This housing keeps the fuse board of an underwater vehicle dry at 100 m, which is 1 MPa outside. Ten a year.

Datum: midway between two frame plates, on the housing's forward limit. The plates' inner faces are 122 mm to each side and their tops 20 mm below the datum. Each has two M6 bolts, 37 mm below the datum, 22 and 50 mm aft. Between 79 mm below and 77 mm above, the way aft is free. A separate lid, 12 mm thick, must come out that way, and housing and lid together end within 88 mm.

Inside goes a board of 196 x 108 mm on four M3 screws. A notch in its upper edge, 9.5 mm deep, from 28 mm to port to 87 mm to starboard of the middle, leaves room for earth screws. M16 x 1.5 connectors leave sideways above the frame plates, three to port and four to starboard. Their locking sleeves are 28 mm across. The umbilical's earth core needs an M5 screw inside, and seven outlet earths an M4 each. Two zinc anodes hang below, on M6.

At ten a year I mill the box from 6061 plate and hard-anodise it, with the threads and seats of the earth screws, anodes and connectors masked: the coat would insulate them. A casting would need a pattern and could leak through its pores.

The box is 244 x 152 x 68 mm, so it fills the space between the frame plates and bolts to them through its ends. The room inside is 208 x 116 mm with 16 mm corners for the cutter.

The rim sets the 18 mm walls. It carries a groove for a 3 mm O-ring, 2.3 mm deep for 23% squeeze, and outside that twelve M5 threads for the lid. The same walls take the whole thread of the M16 connectors. Ports lie 31 and 34 mm apart, so the 28 mm sleeves pass each other.

The floor is 14 mm. The pressure puts about 0.49 × 116² / 14² = 34 MPa on it. The blind M5 earth hole sets the limit: with its drill point it goes 12.7 mm deep and must not break through.

The part in CadQuery (millimetres):

```python
"""Junction box. The origin is the brief's datum; x points to starboard, y up and z aft. BOX_Y, BOX_Z and BOX_SCREW_Z are the vehicle's own coordinates."""

import cadquery as cq

KEEL_X = 122
BOARD_EDGE = 5
FUSE_BOARD = (196, 108)
BOX_W = 2 * KEEL_X
BOX_H = 152
BOX_DEPTH = 68
BOX_WALL = 18
BOX_FLOOR = 14
BOX_Y = 356
BOX_Z = 220
BOX_SCREW_Z = 183
BOX_PORTS = [(2, 24), (2, 55), (36, 55), (36, 24)]  # on each end: height and depth; the last is to starboard only
ANODE_X = 60
BOX_EARTH = (-20, 51)
OUTLET_EARTHS, EARTH_SCREWS = [(22 + 10 * k, 49) for k in range(7)], {4: (8, 7), 5: (10, 9)}  # one for each outlet of the box; by their thread: length, depth of the tap
PITCH = {3: 0.5, 4: 0.7, 5: 0.8, 6: 1}
LARGE_PORT_M = 16

KEEL_BOX_HOLES = [(BOX_Y + depth, BOX_SCREW_Z) for depth in (22, 50)]

BOX_ROOM, BOX_ROOM_R = (BOX_W - 2 * BOX_WALL, BOX_H - 2 * BOX_WALL), 16
LID_RING = 4.6  # the lid's O-ring, of 3 mm cord, runs so far outside the room
LID_GROOVE, BOX_CORNER = (4.2, 2.3), 10
LID_SCREWS = [(x, s * (BOX_H / 2 - 6)) for x in (-102, -34, 34, 102) for s in (-1, 1)] + [(s * (BOX_W / 2 - 6), y) for s in (-1, 1) for y in (-23, 23)]


def tapped(workplane, points, m, depth):
    """Tools for blind tapped holes, down from the workplane."""
    # a blind thread has three pitches of room under it
    core, deep = m - PITCH[m], depth + 3 * PITCH[m]
    tool = (
        cq.Workplane("XZ")
        .polyline([(0, 1), (m / 2, 1), (m / 2, -depth), (core / 2, -depth), (core / 2, -deep), (0, -deep - 0.3 * core)])
        .close()
        .revolve(360, (0, 0), (0, 1))
        .val()
    )
    return workplane.pushPoints(points).eachpoint(lambda loc: tool.moved(loc), useLocalCoordinates=True)


def board_screws(size):
    return [(s * (size[0] / 2 - BOARD_EDGE), t * (size[1] / 2 - BOARD_EDGE)) for s in (-1, 1) for t in (-1, 1)]


def round_the_room(offset, depth):
    return (
        cq.Workplane("XY", origin=(0, 0, BOX_DEPTH))
        .rect(BOX_ROOM[0] + 2 * offset, BOX_ROOM[1] + 2 * offset)
        .extrude(-depth)
        .edges("|Z")
        .fillet(BOX_ROOM_R + offset)
    )


def make_junction_box():
    box = cq.Workplane("XY").box(BOX_W, BOX_H, BOX_DEPTH, centered=(True, True, False)).edges("|Z").fillet(BOX_CORNER)
    box = box.cut(round_the_room(0, BOX_DEPTH - BOX_FLOOR))
    groove = round_the_room(LID_RING + LID_GROOVE[0] / 2, LID_GROOVE[1]).cut(round_the_room(LID_RING - LID_GROOVE[0] / 2, LID_GROOVE[1]))
    box = box.cut(groove)

    # lid and floor
    rim = cq.Workplane("XY", origin=(0, 0, BOX_DEPTH))
    floor = cq.Workplane("XY", origin=(0, 0, BOX_FLOOR))
    box = box.cut(tapped(rim, LID_SCREWS, 5, 9.5))
    box = box.cut(tapped(floor, board_screws(FUSE_BOARD), 3, 6.5))
    box = box.cut(tapped(floor, [BOX_EARTH], 5, EARTH_SCREWS[5][1]))
    box = box.cut(tapped(floor, OUTLET_EARTHS, 4, EARTH_SCREWS[4][1]))

    # ends: connector ports and keel screws
    for s, ports in ((-1, BOX_PORTS[:3]), (1, BOX_PORTS)):
        end = cq.Workplane(cq.Plane(origin=(s * BOX_W / 2, 0, 0), xDir=(0, s, 0), normal=(s, 0, 0)))
        box = box.cut(end.pushPoints([(s * y, z) for y, z in ports]).circle(LARGE_PORT_M / 2).extrude(-(BOX_WALL + 0.5)))
        box = box.cut(tapped(end, [(s * (z - BOX_Z), y - BOX_Y) for y, z in KEEL_BOX_HOLES], 6, 11.5))

    # anodes
    underside = cq.Workplane("XZ", origin=(0, -BOX_H / 2, 0))
    return box.cut(tapped(underside, [(s * ANODE_X, BOX_DEPTH / 2) for s in (-1, 1)], 6, 12))


result = make_junction_box()
```
